A lamp's beam enters an instrument horizontally through a 26 mm hole in a vertical back plate. It must leave in the same direction 145 mm higher. Design the part that holds the two mirrors and guides the light between them.

Zero is the plate's inner face at the height of the entering beam. The plate is 4 thick and its top edge is at 119. A lens block stands 25.5 mm from the plate at the upper beam. Sideways there is room for 120, upward to 175, downward to -15.

The mirrors are glass, 35 x 35 x 2, silvered in front. Keep at least 20 mm clear for the beam. The leaving beam must stay parallel to the entering one without any adjustment. Stray light must not reach the rest of the instrument. The lamp makes the plate warm. We need 600 a year.

Two parallel mirrors return a beam to its first direction even if the whole part sits slightly askew. So the design only has to keep its two mirror faces parallel. Both ends of one bar are cut at 45° and faced on the same angle plate.

The bar is 25 deep, to fit the 25.5 in front of the lens block, and 40 wide. Its mitres measure 35.4 x 40, just enough for the mirrors, which are cemented on.

A channel 26 wide and 23 deep leaves a 2 mm web and 7 mm sides. It opens toward the plate, which closes it and saves a cover. The last 14.5 mm below the upper mirror lie above the plate's edge, where the plate alone would let stray light out. The plate's hole also reaches 1.5 mm below the bar's lower end, so light would pass under the lower mirror. Black aluminium tape, 0.1 thick, closes both gaps: 40 x 18 over the upper one, folded onto the plate's top edge, and 20 x 4.5 on the plate's inner face, across the foot of the hole from -15 to -10.5. This strip is stuck on before the lower mirror and reaches 1 mm up into the channel, so it overlaps the mirror's edge and still leaves the beam its 20 mm. The lower mirror is cemented flush with the far end of its mitre, which keeps it about 0.25 mm off the plate and clear of the tape. The beam leaves through an opening in the web.

Four M3 threads in the thick sides hold it to the plate. Flat 6063 bar already has the right width and depth, but the channel takes away 60% of its section; it is anodised dark against reflections.

The part in OpenSCAD (millimetres):

```openscad
// Light duct. A channel that the back plate shuts; the two folding mirrors lie on its milled mitres
// Its origin lies 12.5 in front of the plate's inner face and 1 above the entering beam; x runs with the beam, z up.
// REAR, BACK_X, BEAM_Z, LAMP_Z, DUCT_AT and DUCT_SCREWS are in the instrument's frame, where the brief's zero is [-369, 0, 248].

$fn = 96;
eps = 0.01;

SIDES = [-1, 1];

PITCH = 0.5;  // M3
REAR = -373;
BACK_T = 4;
BACK_X = REAR + BACK_T;
BEAM_Z = 393;
LAMP_Z = 248;
DUCT = 25;
DUCT_W = 40;
DUCT_WAY = 26;
DUCT_WEB = 2;
DUCT_RISE = BEAM_Z - LAMP_Z;
DUCT_AT = [BACK_X + DUCT / 2, 0, LAMP_Z + DUCT_WEB / 2];  // the beam rises midway between back plate and web
DUCT_SCREWS = [for (z = [296, 344], side = SIDES) [REAR, side * (DUCT_W + DUCT_WAY) / 4, z]];
DUCT_THREADS = [for (p = DUCT_SCREWS) p + [BACK_T, 0, 0] - DUCT_AT];

half = DUCT / 2;

module oblong(u0, u1, v0, v1, r) {
    offset(r = r) offset(delta = -r)
        translate([u0, v0]) square([u1 - u0, v1 - v0]);
}

// A hole from p toward +x
module drilled(p, d, depth) {
    translate(p - [eps, 0, 0]) rotate([0, 90, 0])
        cylinder(d = d, h = depth + eps);
}

// Blind threads, with the core hole three pitches deeper.
module tapped(places, m, depth) {
    for (p = places) {
        drilled(p, m - PITCH, depth + 3 * PITCH);
        drilled(p, m, depth);
    }
}

module duct_body() {
    rotate([90, 0, 0])
        linear_extrude(height = DUCT_W, center = true)
            polygon([
                [-half, -half],
                [half, half],
                [half, DUCT_RISE + half],
                [-half, DUCT_RISE - half]
            ]);
}

// Black tape shuts it above the plate's edge, and covers the foot of the plate's hole under the lower mirror.
module duct_channel() {
    translate([-half - eps, -DUCT_WAY / 2, -DUCT])
        cube([DUCT - DUCT_WEB + eps, DUCT_WAY, DUCT_RISE + 2 * DUCT]);
}

module duct_exit() {
    translate([half - DUCT_WEB - eps, 0, 0]) rotate([90, 0, 90])
        linear_extrude(height = DUCT_WEB + 2 * eps)
            oblong(-DUCT_WAY / 2, DUCT_WAY / 2,
                   BEAM_Z - DUCT_AT[2] - DUCT_WAY / 2, DUCT_RISE + DUCT, 5.2);
}

difference() {
    duct_body();
    duct_channel();
    duct_exit();
    tapped(DUCT_THREADS, 3, 7.5);
}
```
